A small quadcopter has a gear drive in a pod at each arm's end. This part closes the pod from below, shields the motor and lets its cooling air out. 400,000 a year.

Datum: rotor axis and the underside of the pod's floor; x points outward.
- Floor outline: radius 23.5 mm, plus a lobe of radius 12.5 at x = -17.
- Motor: 15.5 mm across at x = -17.05. The can reaches 8.7 below the floor, its solder tabs 11.5. It sheds 2.4 W in hover.
- Shaft end: 3.5 below the floor, on the axis.
- Drive frame: two legs stand on top of the floor at x = 0, y = ±15.8. Their 3.85 mm spigots pass through and end 1.0 below it, with pilots for 2 x 8 thread-forming screws from underneath.
- This part must hold the drive down against 2.1 N of rotor lift and, after a tumble, 4.7 N along y on the rotor's hub, 51.3 above the datum.
- A screw at x = 17.3 must stay reachable from below.

The part is both a grille and the lower half of a clamp. I mould it in ABS with a 0.9 mm wall, as a flared bowl 20.5 mm deep with an upright lobe round the motor. About 2.4 mm stays free beside the can.

Each spigot enters a socket 1.3 mm deep. Since the spigot is 1.0 long, 0.3 stays open beneath it, and the screw clamps the pod's floor between leg and cage instead of bottoming. The lift is only about 1 N per screw, and a tumble puts 4.7 x 51.3 / 31.6 = 7.6 N on one of them. The heads sit on 1.4 mm of plastic at the top of deep 4.2 mm wells.

Air leaves through seven slots in the flare, five in the lobe and two 9 mm holes in the bottom. The outboard slot is wider, so that a driver reaches the screw at x = 17.3. All slots and wells open along the mould's pull, so the tool needs no slides.

The part in CadQuery (millimetres):

```python
"""Cage. Heights count from the ground under the craft: the underside of the pod's floor is at z = 112.5."""

import math
import cadquery as cq

LIGHT_WALL = 0.9
DRAFT = 1.0
SCREW_HOLE = 2.3
BOSS = 4.0
WELL_BORE = 4.2
WELL_FLOOR = 1.4
POD_BOTTOM = 112.5
LOBE_AT = 17
CAGE_BOTTOM, CAGE_LOBE_R = 92, 11.3
CAGE_FLARE = [(22.4, 111.3), (15.4, 102.2), (11.6, CAGE_BOTTOM)]
CAGE_SLOTS = [44, 71, 109]
CAGE_SLOT_FROM, CAGE_SLOT_TO = 12.6, 20.6
LOBE_SLOTS = [0, 40, 80]
MODULE = 0.4
PINION_TEETH = 10
GEAR_TEETH = 75
MESH_ALLOWANCE = 0.05  # the moulded drive frame and gear scatter, and the teeth must not bottom
CENTRES = MODULE * (PINION_TEETH + GEAR_TEETH) / 2 + MESH_ALLOWANCE
CARRIER_LEG_AT = 15.8
SPIGOT_END = POD_BOTTOM - 1  # each leg passes through the pod's floor and locates the cage
SPIGOT_CLEARANCE = 0.3  # under the spigot, so that the screw clamps the pod's floor between the leg and the cage
CAGE_SOCKET_END = SPIGOT_END - SPIGOT_CLEARANCE
CAGE_SCREW_SEAT = CAGE_SOCKET_END - WELL_FLOOR


def lean(height, angle=DRAFT):
    return abs(height) * math.tan(math.radians(angle))


CARRIER_LEGS = [(0, -CARRIER_LEG_AT), (0, CARRIER_LEG_AT)]
AXIS = [(0, 0)]


def post(places, start, end, d, draft=DRAFT):
    """Round bosses or pins of diameter d at their free end, thicker toward their root at start."""
    return (
        cq.Workplane("XY", origin=(0, 0, start))
        .pushPoints(places)
        .circle(d / 2 + lean(end - start, draft))
        .extrude(end - start, taper=draft)
    )


def hole(places, mouth, end, d, lead=0.0):
    """Round holes, with a lead-in chamfer at the mouth."""
    way = math.copysign(1, end - mouth)
    outline = [(0, mouth), (d / 2 + lead, mouth)]
    if lead:
        outline.append((d / 2, mouth + way * lead))
    outline += [(d / 2, end), (0, end)]
    drill = cq.Workplane("XZ").polyline(outline).close().revolve(360, (0, 0, 0), (0, 1, 0))
    drills = [drill.translate((x, y, 0)).val() for x, y in places]
    return cq.Workplane("XY").newObject(drills).combine()


def cage_bowl(wall=0.0):
    """The flared bowl with its upright lobe; with a wall, the room inside."""
    arc = cq.Edge.makeThreePointArc(*[cq.Vector(*point) for point in CAGE_FLARE])
    centre = arc.arcCenter()
    flare = [centre + (cq.Vector(*point) - centre) * (1 + wall / arc.radius()) for point in CAGE_FLARE]
    flare = [(point.x, point.y) for point in flare]
    flare[2] = (flare[2][0] + 0.12 * wall, CAGE_BOTTOM + wall)
    top = POD_BOTTOM + wall
    bowl = (
        cq.Workplane("XZ")
        .moveTo(0, top)
        .lineTo(flare[0][0] + 0.1, top)
        .lineTo(*flare[0])
        .threePointArc(flare[1], flare[2])
        .lineTo(0, CAGE_BOTTOM + wall)
        .close()
        .revolve(360, (0, 0, 0), (0, 1, 0))
    )
    tip = -LOBE_AT - CAGE_LOBE_R + wall
    lobe = (
        cq.Workplane(cq.Plane(origin=(0, 0, top), xDir=(1, 0, 0), normal=(0, 0, -1)))
        .center((tip + 8) / 2, 0)
        .slot2D(8 - tip, 2 * (CAGE_LOBE_R - wall))
        .extrude(POD_BOTTOM - CAGE_BOTTOM, taper=DRAFT)
    )
    return bowl.union(lobe)


def vent(outer_width, inner_width):
    start, end = CAGE_SLOT_FROM + inner_width / 2, CAGE_SLOT_TO - outer_width / 2
    return (
        cq.Workplane("XY", origin=(0, 0, CAGE_BOTTOM + 2))
        .moveTo(start, inner_width / 2)
        .threePointArc((CAGE_SLOT_FROM, 0), (start, -inner_width / 2))
        .lineTo(end, -outer_width / 2)
        .threePointArc((CAGE_SLOT_TO, 0), (end, outer_width / 2))
        .close()
        .extrude(POD_BOTTOM - 0.4 - (CAGE_BOTTOM + 2), taper=0.6)
    )


def make_cage():
    room = cage_bowl(LIGHT_WALL).cut(
        post(CARRIER_LEGS, CAGE_BOTTOM, POD_BOTTOM + 2, WELL_BORE + 2 * LIGHT_WALL, 0.6)
    )
    cage = cage_bowl().cut(room)

    side_vent = vent(3.8, 2.2)
    for angle in CAGE_SLOTS:
        for side in (-1, 1):
            cage = cage.cut(side_vent.rotate((0, 0, 0), (0, 0, 1), side * angle))
    cage = cage.cut(vent(4.9, 4.7))  # lets the screw at x = 17.3 and its driver through

    lobe_slot = (
        cq.Workplane("XY", origin=(0, 0, CAGE_BOTTOM - 1))
        .center(CAGE_LOBE_R - 1.25, 0)
        .rect(4.5, 2.6)
        .extrude(107.5 - (CAGE_BOTTOM - 1), taper=DRAFT)
    )
    for angle in sorted({side * angle for angle in LOBE_SLOTS for side in (-1, 1)}):
        cage = cage.cut(lobe_slot.rotate((0, 0, 0), (0, 0, 1), 180 + angle).translate((-LOBE_AT, 0, 0)))

    return (
        cage.cut(hole(AXIS + [(-CENTRES, 0)], CAGE_BOTTOM, CAGE_BOTTOM + 2, 9))  # cooling air
        .cut(post(CARRIER_LEGS, CAGE_BOTTOM, CAGE_SCREW_SEAT, WELL_BORE, 0.6))
        .cut(hole(CARRIER_LEGS, POD_BOTTOM, CAGE_SOCKET_END, BOSS + 0.1, 0.3))  # takes the drive frame's spigot
        .cut(hole(CARRIER_LEGS, CAGE_SOCKET_END, CAGE_SCREW_SEAT, SCREW_HOLE))
    )


result = make_cage()
```
